Brace in the end frame of a gantry.

- Runs from the foot of a central upright to the top of a corner post. Their facing sides are vertical and 828.5 mm apart.
- It has to fit between a lower chord and a top beam, with 544 mm clear between them.
- Upright and lower chord are tubes 101.6 mm wide across the frame and 38.1 mm deep in its plane, with 3 mm walls.
- All joints are welded.
- Load: up to 33 kN along its length, in either direction, when the carriage hits its end stop.
- Used left and right of the upright.
- Yearly need: 100.

I use the same 101.6 x 38.1 x 3 mm tube as the upright and lower chord, so the sides are flush for welding and the saw works from one stock size.

With 828.5 mm to span, an angle of 31° fills the panel: the rise plus the depth of the mitred ends comes to 542.3 mm of the 544 mm available. The brace therefore ends right in both corners, where the load should enter, with under 1 mm to spare at top and bottom.

Both ends are cut at the same 31° and are parallel, so the saw head is set once and the piece serves either side. It is about 990 mm from tip to tip.

The section has some 780 mm² of steel, so 33 kN gives 42 MPa. Elastic buckling about the flat side would take over 400 kN, but in S235 the tube yields at about 183 kN. Allowing for both, and for a tube that is never quite straight, it carries about 140 kN as a strut, four times the load.

The model, in build123d:

```python
"""Truss diagonal."""

import math
from build123d import *

def pair(half, about=0):
    return (about - half, about + half)


INCH = 25.4
PORTAL_Y = 2000
POST = 6 * INCH
CHORD_L = PORTAL_Y - 2 * POST
WEB_W, WEB_H, WEB_WALL = 4 * INCH, 1.5 * INCH, 3  # lower chord, upright and diagonals
DIAGONAL_RUN, DIAGONAL_ANGLE = (CHORD_L - WEB_H) / 2, 31
AXES = {"X": (1, 0, 0), "Y": (0, 1, 0), "Z": (0, 0, 1)}
CUT = Mode.SUBTRACT


def plane(axis, level):
    """The sketch plane across an axis: its points read (y, z), (x, z) or (x, y)."""
    return {"X": Plane.YZ.offset(level), "Y": Plane.XZ.offset(-level), "Z": Plane.XY.offset(level)}[axis]


def pull(sketch, axis, span, mode=Mode.ADD):
    extrude(sketch.sketch, amount=span[1] - span[0], dir=AXES[axis], mode=mode)


def pad(axis, span, corners, r=0, mode=Mode.ADD):
    """An outline with rounded corners, extruded."""
    with BuildSketch(plane(axis, span[0])) as outline:
        Polygon(*corners, align=None)
        if r:
            fillet(outline.vertices(), r)
    pull(outline, axis, span, mode)


def box_tube(axis, span, w, h, wall, r=None):
    r = r or 2 * wall
    with BuildSketch(plane(axis, span[0])) as section:
        RectangleRounded(w, h, r)
        RectangleRounded(w - 2 * wall, h - 2 * wall, r - wall, mode=CUT)
    pull(section, axis, span)


def brace(run, angle, w, h, wall):
    """A box tube along x, mitred at both ends to rise at an angle between two upright faces."""
    half, lean = run / 2 / math.cos(math.radians(angle)), h * math.tan(math.radians(angle))
    box_tube("X", pair(half + h), w, h, wall)
    pad("Y", pair(w), [(-half - lean, -h), (half - lean, -h), (half + lean, h), (-half + lean, h)], mode=Mode.INTERSECT)


with BuildPart() as diagonal:
    brace(DIAGONAL_RUN, DIAGONAL_ANGLE, WEB_W, WEB_H, WEB_WALL)

result = diagonal.part
```
